Each arm of an eight-rotor camera aircraft ties one motor to the hub and hides its leads. Measured from the hub's axis, two plates 10 mm apart and 89 mm in radius clamp it with M3 bolts at 31.8 and 66, and the space inside radius 18 belongs to cables. The motor, 35 mm across, stands on top at 455, held from below by two M3 cap screws 19 mm apart along the arm, with 5.5 mm heads; its three AWG18 leads loop under the arm and must come out again between the hub plates. A rubber grommet with a 0.7 mm wall lines each opening, so that its edge can't cut the leads. Thrust reaches 15 N, and on four arms a landing foot at radius 264.5, 268.5 below the arm's axis, pushes up with 80 N and can also be dragged sideways, which twists the arm. Hire use is rough, and 1,600 arms are needed a year.

Landing sets the section. I choose square 7075-T6 tube, 10 x 10 x 1, which fills the gap between the hub plates and can't turn in its clamps. At the outer bolt the 3.2 mm holes leave 72 mm³ of section modulus, so 80 N on the foot gives 80 × 198.5 / 72.4 = 219 MPa. The commoner 6061-T6 yields at 240, which would be a thin margin. Thrust gives only 81 MPa.

A dragged foot is too much for 6061. With a friction of 0.3 the drag is 24 N, which adds 24 × 198.5 / 97.3 = 49 MPa at the tube's corners: 268 in all, 28 over yield, before any twist. 7075-T6 yields at about 500 MPa, and the twist adds 24 × 268.5 / (2 × 81 × 1) = 40 MPa of shear, which brings the 268 to only 277. The first article still needs a drop test, as hire use is rough. Only four arms have feet, but all eight are made of 7075: the two alloys look alike once anodised, and a 6061 arm fitted over a foot by mistake could bend. Square tube of this alloy is seldom stocked, so it has to be drawn to order: 1,600 × 0.452 = 723 m a year, before saw cuts. A 1.5 mm wall in 6061 would bear these loads too, but it leaves 7 mm inside, and the 7 mm openings would then have no ledge at their sides for the grommets' lips.

The tube is sawn to 452 mm, from radius 22 to 474, just past the motor's edge. All else is drilled or slotted:

- 6.2 mm holes in the floor let the motor screws' heads in, so that they seat on the inside of the top wall.
- A 20 x 7 slot in the floor at radius 424 takes the leads in.
- A 7 mm hole in one side at radius 78 lets them out between the plates. It is round because twist would concentrate at the ends of a slot.

The model, in CadQuery:

```python
"""Arm."""

from math import hypot
import cadquery as cq

TUBE, TUBE_WALL = 10, 1  # 7075-T6, as a dragged foot would bend 6061
ARM_ROOT, ARM_TIP = 22, 474
MOTOR_RADIUS = 455
STACK_SQUARE = 45  # hole pattern of the control boards
INNER_BOLT, OUTER_BOLT = hypot(STACK_SQUARE, STACK_SQUARE) / 2, 66
M3_CLEAR = 3.2
ACCESS_HOLE = 6.2  # the motor screws go in through the tube's floor
LEAD_SLOT, LEAD_SLOT_WIDTH = 20, 7
LEAD_HOLE = 7  # round, as a leg twists the tube at its root
LEAD_IN, LEAD_OUT = 424, 78  # the motor leads' slot in the tube's floor, and their hole in its side
MOUNT_ALONG = 19

motor_screws = [(MOTOR_RADIUS + way * MOUNT_ALONG / 2, 0) for way in (-1, 1)]

arm = (
    cq.Workplane("YZ", origin=(ARM_ROOT, 0, 0))
    .rect(TUBE, TUBE)
    .rect(TUBE - 2 * TUBE_WALL, TUBE - 2 * TUBE_WALL)
    .extrude(ARM_TIP - ARM_ROOT)
    .copyWorkplane(cq.Workplane("XY"))
    .pushPoints([(INNER_BOLT, 0), (OUTER_BOLT, 0), *motor_screws])
    .circle(M3_CLEAR / 2)
    .cutBlind(TUBE, both=True)
    .copyWorkplane(cq.Workplane("XY"))
    .pushPoints(motor_screws)
    .circle(ACCESS_HOLE / 2)
    .cutBlind(-TUBE)
    .copyWorkplane(cq.Workplane("XY"))
    .pushPoints([(LEAD_IN, 0)])
    .slot2D(LEAD_SLOT, LEAD_SLOT_WIDTH)
    .cutBlind(-TUBE)
    .copyWorkplane(cq.Workplane("XZ"))
    .pushPoints([(LEAD_OUT, 0)])
    .circle(LEAD_HOLE / 2)
    .cutBlind(-TUBE)
)

result = arm
```
